Two neighbouring links of a robot's track turn on this pin. Their eyes have a 1.7 mm bore and lie in a row 40 mm long. From the outside of the track inward, the first link has an eye 3.5 mm wide, the second one of 9.8 mm, the first one of 12.6 mm, and then the same in reverse, with 0.2 mm between them.

The pin must stay fixed in the first link and leave the second free to turn, with 0.2 mm of play. It may not creep out on gravel, yet an owner must be able to drive it out with a punch. A stalled drive pulls the links apart with 124 N. Demand is 60,600 a year.

The pull is small for steel. It crosses the pin at four joints, so 124 / (4 × 1.77 mm²) gives 18 MPa of shear. The size therefore follows from the 1.7 mm bore and the play: 1.5 mm wire.

At this volume the pin is cold-headed from C10C wire, and the knurl is rolled on. The knurl measures 1.78 mm over its ridges, 0.08 mm more than the bore, and grips the outermost eye. It is 3.2 mm long and so ends inside that 3.5 mm eye, clear of the next link.

A head of 2.4 × 0.5 mm stops the pin at the right depth. The shank is 39.5 mm long, so its far end lies 0.5 mm inside the track's edge, where a punch finds it. A 0.3 mm chamfer leads it through the eyes. The pin is zinc plated and passivated black.

The part in FreeCAD (millimetres):

```python
"""Track pin. Knurled under the head, where it grips the first link's outermost eye; zinc plated and passivated black."""

import FreeCAD as App
import Part
from FreeCAD import Vector

PIN_D = 1.5
PIN_L = 39.5
PIN_HEAD = (2.4, 0.5)
PIN_KNURL = (1.78, 3.2)

pin = Part.makeCylinder(PIN_D / 2, PIN_L, Vector(0, 0, -PIN_L))
pin = pin.makeChamfer(0.3, [min(pin.Edges, key=lambda e: e.CenterOfMass.z)])
knurl = Part.makeCylinder(PIN_KNURL[0] / 2, PIN_KNURL[1], Vector(0, 0, -PIN_KNURL[1]))
head = Part.makeCylinder(PIN_HEAD[0] / 2, PIN_HEAD[1])

result = pin.multiFuse([knurl, head]).removeSplitter()
Part.show(result)
```
